To set a door closer's forearm to length, an M6 rod screws in and out of the forearm's end and is jammed there by an ordinary M6 nut, 10 mm across flats. The forearm is a thin steel tube, round at that end, 8 mm inside and 10.4 mm outside. It can't hold a thread itself, so this part goes into its mouth for good.

The rod must be able to pass right through into the tube. It pushes toward the tube with up to 650 N when someone forces the door, and pulls with about 160 N in daily use. The finished forearm is painted. 100,000 a year.

The shank fills the tube's 8 mm bore, which leaves 1 mm of wall round the M6 thread. To make up for so little metal the thread is 12 mm long, two diameters, and runs right through.

A flange 1 mm thick and 10.4 mm across covers the tube's rim. The 650 N push goes through it straight into the tube, and the weld has only the pull and the locknut's tightening to hold. The flange also gives the locknut a flat face to jam against, flush with the tube's outside.

C10C is soft enough to be cold-formed hollow and has little carbon, so it welds to the tube without turning brittle. The thread is tapped after welding, since the heat would distort a thread in so thin a wall.

CAD program (CadQuery, mm):

```python
"""Nose bush."""

import cadquery as cq

SLEEVE_T = 10.4
SHEET = 1.2
NOSE_BUSH_D, NOSE_BUSH_L, NOSE_FLANGE = SLEEVE_T - 2 * SHEET, 12, 1
ROD_D = 6

result = (
    cq.Workplane("XY", origin=(0, 0, -NOSE_FLANGE))
    .circle(SLEEVE_T / 2)
    .circle(ROD_D / 2)
    .extrude(NOSE_FLANGE)
    .union(
        cq.Workplane("XY", origin=(0, 0, -NOSE_FLANGE))
        .circle(NOSE_BUSH_D / 2)
        .circle(ROD_D / 2)
        .extrude(NOSE_BUSH_L)
    )
)
```
